- In the middle of a robot's turning base, cables rise through a hollow reducer that stands in an oil room. This piece keeps oil and cables apart.
- Datum: the reducer's lower face, on the turning axis.
- It is held, without screws, in the reducer's fixed 100 mm bore, which ends about 45 mm up.
- Above that, a rotating hollow shaft with a 112 mm bore surrounds it up to 189 mm.
- A 100 × 120 × 12 shaft seal in the turning column runs on it between 195 and 208 mm.
- The column's deck is at 220 mm; the piece must end above it.
- Cables inside: one of 28 mm, two of 14 mm and two of 7 mm. They twist by ±185°.
- Motion: the seal turns round it at up to 105°/s.
- 400 a year.

The seal's lip wants a hard, smooth track of 100 mm, and the reducer's bore is 100 mm too. One plain outside diameter doesn't serve both. The lower end is ground to 100.08 mm, so the tube is a press fit in the reducer and needs no flange or screws. The seal, though, is made for a shaft to h11, at most 100.00 mm, and a track of the same size as the press fit would be 0.08 mm over that. So the outside is ground to 100 h11 from 50 mm above the datum upward, which starts 5 mm past the end of the reducer's bore.

C45 tube is turned, induction hardened where the seal runs, ground and blackened. The rubbing speed is only π × 0.1 × 105/360 = 0.09 m/s, so wear comes from dirt more than from speed.

The bore is 88 mm, which leaves a 6 mm wall. The five cables fill (28² + 2 × 14² + 2 × 7²) / 88² = 16 % of it and can twist freely. Round the outside, the rotating shaft clears the tube by 6 mm.

The tube is 225 mm long, from 5 to 230 mm above the datum, and so stands 10 mm above the deck. A taper at the lower end leads it into the reducer, and the bore's edges are bevelled for the cables. The taper at the upper end leads the tube into the seal, and has to be larger: if it started at 98 mm, where a 100 mm lip wants about 94.5 mm, the lip could catch on the rim and fold. So it starts at 94.5 mm and runs over the top 8 mm; that leaves a rim of 1.25 mm outside the bevel.

The model, in build123d:

```python
"""A1 cable tube. It stands on z = 0, which is 5 mm above the reducer's lower face."""

import math
from typing import NamedTuple
from build123d import *

FOREARM_L = 1200
SEAT = 0.01
TIGHT = 0.02
SLEEVE = 0.08
shrunk = lambda d: round(0.03 + 0.00045 * d, 2)  # interference of a gear that is put on hot
RACK_MODULE = 4
PINION_TEETH = 21
PINION_W = 32
PINION_BORE = 40
A1_MODULE = 3
A1_PINION = 20
A1_WHEEL = 87
A1_GEAR_W = 30
TUBE_D = 100
TUBE_BORE = 88
TUBE_L = 225
TUBE_TRACK = 45  # from this height up, the tube is ground to h11 for its seal
TUBE_LEAD = (94.5, 8)  # the upper taper, which opens the seal's lip: its small diameter and its length
ARM_FRONT = 720
WRIST_MODULE = 2
WRIST_WHEEL = 60
WRIST_GEAR_W = 20
PLATE_X = ARM_FRONT - FOREARM_L
PLATE_T = 45
CASE_L = 120
NECK_BORE = 66
A5_TUBE_D, A5_TUBE_BORE, A5_TUBE_X, A5_TUBE_END = 40, 27, PLATE_X + 43, -28
CROSS_D = 17
CROSS_SLEEVE_D = 50
CROSS_L = 104
A6_MODULE = 2.5
A6_TEETH = 42
A6_GEAR_W = 16
X = Vector(1, 0, 0)
Y = Vector(0, 1, 0)
THREAD_PITCH = {4: 0.7, 5: 0.8, 6: 1, 8: 1.25, 10: 1.5, 12: 1.75, 16: 2, 20: 2.5, 24: 3}
CLEARANCE = {4: 4.5, 5: 5.5, 6: 6.6, 8: 9, 10: 11, 12: 13.5, 16: 17.5, 20: 22, 24: 26}
HEAD = {4: (7, 3), 5: (8.5, 4), 6: (10, 5), 8: (13, 6), 10: (16, 8), 12: (18, 10), 16: (24, 14)}  # ISO 4762: head, key
KEYWAY = {19: (6, 12.3), 32: (10, 19.3), 40: (12, 23.3)}  # DIN 6885: width, and the hub's slot from the axis


def facing(origin, normal):
    """A frame on a face, with z out of it."""
    return Plane(origin, Y if abs(normal.X) > 0.9 else X - normal * normal.X, normal).location


def polar(r, angle):
    return r * math.cos(math.radians(angle)), r * math.sin(math.radians(angle))


def circle_of(d, count, start=0):
    return [polar(d / 2, start + 360 * k / count) for k in range(count)]


class Holes(NamedTuple):
    """Holes from the face `at` inward. kind: drill, flat (a counterbore), ream or tap."""

    at: Location
    points: list
    d: float
    depth: float
    kind: str = "drill"
    fine: float = 0
    tip: bool = False  # ends in the drill's point

    @property
    def pitch(self):
        return self.fine or THREAD_PITCH[self.d]

    @property
    def core(self):
        return round(self.d - self.pitch + 0.01, 1) if self.kind == "tap" else self.d

    @property
    def drilled(self):
        return self.depth + (2 * self.pitch if self.kind == "tap" else 0)

    def places(self):
        return [self.at * Pos(*p) for p in self.points]

    def seen(self, frame):
        return self._replace(at=frame * self.at)

    def solids(self):
        tool = Solid.make_cylinder(self.d / 2, self.depth, Plane.XY.offset(-self.depth))
        if self.kind == "tap":
            tool = tool.fuse(Solid.make_cylinder(self.core / 2, self.drilled, Plane.XY.offset(-self.drilled)))
        if self.tip:
            tool = tool.fuse(Solid.make_cone(0, self.d / 2, 0.3 * self.d, Plane.XY.offset(-self.depth - 0.3 * self.d)))
        return [tool.moved(p) for p in self.places()]


class Screws(NamedTuple):
    """A pattern of screws: heads on the face `at`, through `grip` of work."""

    at: Location
    points: list
    d: int
    length: float
    grip: float

    def places(self):
        return [self.at * Pos(*p) for p in self.points]

    def seen(self, frame):
        return self._replace(at=frame * self.at)

    def clear(self, above=0, depth=None):
        return Holes(self.at * Pos(0, 0, above), self.points, CLEARANCE[self.d], depth or self.grip + above + 1)

    def sunk(self, depth, d=None):
        return Holes(self.at * Pos(0, 0, depth), self.points, d or HEAD[self.d][0] + 2, depth, "flat")

    def tapped(self, depth=None):
        return Holes(self.at * Pos(0, 0, -self.grip), self.points, self.d, depth or self.length - self.grip + 2 * THREAD_PITCH[self.d], "tap")


def block(x0, x1, y0, y1, z0, z1, edge=0):
    (x0, x1), (y0, y1), (z0, z1) = sorted((x0, x1)), sorted((y0, y1)), sorted((z0, z1))
    solid = Solid.make_box(x1 - x0, y1 - y0, z1 - z0, Plane((x0, y0, z0)))
    return solid.fillet(edge, solid.edges()) if edge else solid


def outline(plane, points, radius=0):
    """A polygon with round corners; a point's third number is its own radius."""
    with BuildSketch(plane) as sketch:
        Polygon(*[p[:2] for p in points], align=None)
        for x, y, r, *_ in ((*p, radius) for p in points):
            if r:
                fillet(sketch.vertices().sort_by_distance((x, y, 0))[0], r)
    face = sketch.sketch.face()
    return face if face.normal_at().dot(plane.z_dir) > 0 else -face


def turned(profile, radius=0):
    """A solid of revolution about z through (radius, z) points."""
    with BuildPart() as part:
        revolve(outline(Plane.XZ, profile, radius), Axis.Z)
    return part.part


def keyway(bore, z0, z1):
    w, to = KEYWAY[bore]
    return block(0, to, -w / 2, w / 2, z0, z1)


class Motor(NamedTuple):
    """Brushless servo with resolver and spring brake: flange on z = 0, shaft along +z."""

    side: float
    length: float
    flange: float
    pilot: float
    pcd: float
    screw: int
    shaft: float
    shaft_l: float
    rotor_d: float

    def screws(self, at, length):
        return Screws(at * Pos(0, 0, -self.flange) * Rot(180, 0, 0), circle_of(self.pcd, 4, 45), self.screw, length, self.flange)


class Reducer(NamedTuple):
    """Cycloidal reducer with its own main bearings and oil seal: output face on z = 0, the case behind it."""

    out_d: float
    body_d: float
    length: float
    gap: float  # from the output face back to the case
    flange_d: float
    flange: tuple  # its two faces, behind the output face
    in_d: float
    in_bore: float
    in_end: float  # where the input shaft ends
    bore: float
    ratio: int


BIG_MOTOR = Motor(190, 230, 18, 130, 215, 12, 32, 63, 104)
SMALL_MOTOR = Motor(120, 215, 12, 95, 130, 8, 19, 40, 64)
A1_GEAR = Reducer(330, 416, 150, 8, 484, (25, 50), 140, 112, -189, TUBE_D, 59)
A4_GEAR = Reducer(156, 174, 88, 6, 220, (14, 32), 56, 44, -117, 44, 66)
along_x = lambda x, z=0, way=X: facing((x, 0, z), way)
A4_AT = along_x(PLATE_X + PLATE_T + CASE_L + A4_GEAR.flange[1])
seat = lambda d, over=TIGHT: (d + over) / 2
housing = lambda d: (d - SEAT) / 2


class Gear(NamedTuple):
    module: float
    teeth: int
    width: float
    shaft: float
    over: float  # its shaft, over the nominal size
    keyed: bool = False

    @property
    def bore(self):
        return round(self.shaft + self.over - shrunk(self.shaft), 2)

    @property
    def profile(self):
        tip, r = self.module * (self.teeth + 2) / 2, self.bore / 2
        return [(r + 1, 0), (tip, 0), (tip, self.width), (r + 1, self.width), (r, self.width - 1), (r, 1)]


GEARS = {
    "E1 pinion": Gear(RACK_MODULE, PINION_TEETH, PINION_W, PINION_BORE, TIGHT, True),
    "A1 pinion": Gear(A1_MODULE, A1_PINION, A1_GEAR_W, BIG_MOTOR.shaft, 0, True),
    "A1 centre gear": Gear(A1_MODULE, A1_WHEEL, A1_GEAR_W, A1_GEAR.in_d, TIGHT),
    "A4 gear": Gear(WRIST_MODULE, WRIST_WHEEL, WRIST_GEAR_W, A4_GEAR.in_d, TIGHT),
    "A5 gear": Gear(WRIST_MODULE, WRIST_WHEEL, WRIST_GEAR_W, A5_TUBE_D, SEAT),
    "A6 gear": Gear(A6_MODULE, A6_TEETH, A6_GEAR_W, CROSS_D, SEAT),
}
A5_TUBE_L = A5_TUBE_END - A5_TUBE_X
A6_SHAFT_L = -12 - PLATE_X - 36
SLEEVE_X = A4_AT.position.X
A5_HUB_END = 60  # of the long mitre gear, from the wrist centre
SLEEVE_L = -A5_HUB_END - SLEEVE_X
SMALL_BORE = GEARS["A6 gear"].bore
PROFILES = {
    "A1 cable tube": [(TUBE_BORE / 2 + 2, 0), (TUBE_D / 2 - 1, 0), (seat(TUBE_D, SLEEVE), 2), (seat(TUBE_D, SLEEVE), TUBE_TRACK - 2), (TUBE_D / 2, TUBE_TRACK), (TUBE_D / 2, TUBE_L - TUBE_LEAD[1]), (TUBE_LEAD[0] / 2, TUBE_L), (TUBE_BORE / 2 + 2, TUBE_L), (TUBE_BORE / 2, TUBE_L - 2), (TUBE_BORE / 2, 2)],
    "A5 tube": [(A5_TUBE_BORE / 2, 0), (seat(A5_TUBE_D, SEAT), 0), (seat(A5_TUBE_D, SEAT), A5_TUBE_L), (housing(30), A5_TUBE_L), (housing(30), A5_TUBE_L - 7), (A5_TUBE_BORE / 2, A5_TUBE_L - 7)],
    "A6 shaft": [(0, 0), (seat(CROSS_D, SEAT), 0), (seat(CROSS_D, SEAT), A6_SHAFT_L), (0, A6_SHAFT_L)],
    "Cross shaft": [(0, 0), (CROSS_D / 2 - 0.6, 0), (seat(CROSS_D, SEAT), 0.6), (seat(CROSS_D, SEAT), CROSS_L - 0.6), (CROSS_D / 2 - 0.6, CROSS_L), (0, CROSS_L)],
    "A6 coupling": [(10, 0), (16.5, 0), (17, 0.5), (17, 36), (13, 40), (13, 61.5), (12.5, 62), (9, 62), (SMALL_BORE / 2, 61.5), (SMALL_BORE / 2, 34), (9.5, 34), (9.5, 0.5)],
    "Neck sleeve": [(23, 0), (37.5, 0), (37.5, 5), (seat(NECK_BORE, SLEEVE), 5), (seat(NECK_BORE, SLEEVE), 40), (31, 44), (31, SLEEVE_L - 1), (30, SLEEVE_L), (26.5, SLEEVE_L), (housing(52), SLEEVE_L - 0.5), (housing(52), SLEEVE_L - 7), (23, SLEEVE_L - 7)],
    "Cross sleeve": [(15.5, 0), (24, 0), (seat(CROSS_SLEEVE_D, SEAT), 1), (seat(CROSS_SLEEVE_D, SEAT), 28), (seat(CROSS_SLEEVE_D, SLEEVE), 30), (seat(CROSS_SLEEVE_D, SLEEVE), 64), (29, 64), (29, 68), (15.5, 68),
                     (housing(30), 67.5), (housing(30), 61), (13, 61), (13, 7), (housing(30), 7), (housing(30), 0.5)],
}
name = "A1 cable tube"

with BuildPart() as part:
    add(turned(PROFILES[name]))
    if name == "A6 coupling":
        add(keyway(SMALL_MOTOR.shaft, 0, 32), mode=Mode.SUBTRACT)

result = part.part
```
